- Job: keep one lower row of balls in a linear carriage when it is off the rail, and carry a rubber seal that wipes the rail's waist.
- Datum: x from the rail's middle, z from the carriage's underside.
- Row of 3.175 mm balls at x 10.1, z 3.8; the raceway's upper edge is at x 10.25, z 5.45.
- Body: channel wall at x 10.25, with a step out to x 13.6 below z 1.1.
- Rail: waist at x 7.65 up to z 3.25, then 45° outward.
- End caps, 29 mm apart and 8.7 mm long: 60° dovetail sockets, 2.05 mm wide at their top, z 1.0. One at x 9.1 runs right through; one at x 12 is 2.9 mm deep. A ledge at z 2.5, 1 mm deep, lies under the row.
- The seal is vulcanised on in a hot mould, at x 8.8, and must be backed through both caps.
- 200,000 a year.

The crest beside the row does the retaining. It rises to z 3.5 and leaves √(1.925² + 1.95²) = 2.74 mm to the raceway's edge, against a 3.175 mm ball. Hollowed to 1.8 mm radius, it clears the loaded balls by 0.21 mm when centred, and by about 0.1 mm when pushed out through its play.

Glass-filled nylon, PA6-GF30, bears the heat of vulcanising and keeps the slim strip stiff. It is injection moulded.

- **Foot:** 0.8 mm thick, 0.2 mm below the body's step, so nothing is wedged.
- **Tails:** 8.7 mm long at each end; they back the seal through the caps.
- **Tenons:** 2.8 mm long, further out. Their dovetail section, wider at the top, cannot drop out of its socket. The tails keep only its outer flank, because the seal takes the inner side.
- **Lugs:** 1 mm long, over the caps' ledges; they stop the crest tipping away from the balls.

Tails, tenons and lugs have 0.1 mm of play a face, and lead-ins for assembly.

The part in FreeCAD (millimetres):

```python
"""Lower retainer. Keeps one lower row in its raceway and carries a bottom seal; a tail, a tenon and a lug lie in each cap."""

from math import radians, tan
import FreeCAD as App
import Part
from FreeCAD import Vector

RAIL_W = 20
GROUND_GAP = 6
WAIST_W, SHOULDER_H, RAIL_PLAY = 15.3, 1.8, 0.25
ROW_X, ROW_MID, ROW_GAP = 10.1, 6.5, 5.4
LENGTH = 29
CHANNEL_W = RAIL_W + 2 * RAIL_PLAY
STEP_H = 1.1
CAP_L = 8.7
FIT, LEAD = 0.1, 0.25  # play a side and lead-in of moulded pieces
STRIP_L, TENON_L, TAIL_L, FOOT_TOP = LENGTH - 2 * FIT, 2.8, CAP_L, STEP_H - 2 * FIT
KEEP_R = 1.8
TAB_LEAD = 0.35
TAIL_X, TENON_X, DOVETAIL_W, DOVETAIL_ANGLE = 9.1, 12, 1.7, 60  # both slide into the caps with play
CREST_Z, LUG_L, LEDGE_Z = 3.5, 1, 2.5  # a lug over a ledge of each cap keeps the lower crest from tipping off the balls
WIPER_BACK = 8.8
ROOM_Z, ROOM_TOP = 1.3, 2.7  # the room that the bottom seal's lip bends into


def section(points, end):
    """A face across the strip at y = -end, from its (x, z) corners."""
    corners = [Vector(x, -end, z) for x, z in points]
    return Part.Face(Part.makePolygon(corners + corners[:1]))


def dovetail(x, length):
    """A lower retainer's tail or tenon, reaching a length beyond both ends of the strip."""
    top = DOVETAIL_W / 2
    low = top - (FOOT_TOP - FIT) / tan(radians(DOVETAIL_ANGLE))
    end = STRIP_L / 2 + length
    bar = section(
        [(x - low, FIT), (x + low, FIT), (x + top, FOOT_TOP), (x - top, FOOT_TOP)], end
    ).extrude(Vector(0, 2 * end, 0))
    end_edges = [e for e in bar.Edges if abs(e.Vertexes[0].Y - e.Vertexes[-1].Y) < 1e-6]
    return bar.makeChamfer(LEAD, end_edges)


def rail_room():
    """Room for the rail, and beside its waist for the lips of the bottom seals."""
    x, waist, low = RAIL_W / 2, WAIST_W / 2, ROW_MID - SHOULDER_H / 2
    end = STRIP_L / 2 + TAIL_L
    rail = section(
        [(0, -GROUND_GAP), (waist, -GROUND_GAP), (waist, low - (x - waist)), (x, low), (0, low)], end
    ).makeOffset2D(RAIL_PLAY, join=2).extrude(Vector(0, 2 * end, 0))
    lips = section(
        [(0, -STEP_H), (WIPER_BACK, -STEP_H), (WIPER_BACK, ROOM_Z), (waist, ROOM_TOP), (0, ROOM_TOP)], end
    ).extrude(Vector(0, 2 * end, 0))
    return rail.fuse(lips)


foot_x, crest_x = TENON_X + DOVETAIL_W / 2, CHANNEL_W / 2 - FIT
strip = section([
    (0, FIT), (foot_x, FIT), (foot_x, FOOT_TOP),
    (crest_x, FOOT_TOP), (crest_x, CREST_Z), (0, CREST_Z),
], STRIP_L / 2).extrude(Vector(0, STRIP_L, 0))

lug_end, lug_low = STRIP_L / 2 + LUG_L, LEDGE_Z + FIT
lug_points = [Vector(0, y, z) for y, z in [
    (-lug_end + TAB_LEAD, lug_low), (lug_end - TAB_LEAD, lug_low),
    (lug_end, lug_low + TAB_LEAD), (lug_end, CREST_Z),
    (-lug_end, CREST_Z), (-lug_end, lug_low + TAB_LEAD),
]]
lugs = Part.Face(Part.makePolygon(lug_points + lug_points[:1])).extrude(Vector(ROW_X, 0, 0))

row = Part.makeCylinder(
    KEEP_R, 2 * lug_end, Vector(ROW_X, -lug_end, ROW_MID - ROW_GAP / 2), Vector(0, 1, 0)
)

retainer = (
    strip
    .fuse(dovetail(TENON_X, TENON_L))
    .fuse(dovetail(TAIL_X, TAIL_L))
    .fuse(lugs)
    .removeSplitter()
    .cut(row)
    .cut(rail_room())
    .removeSplitter()
)

result = retainer
Part.show(result)
```
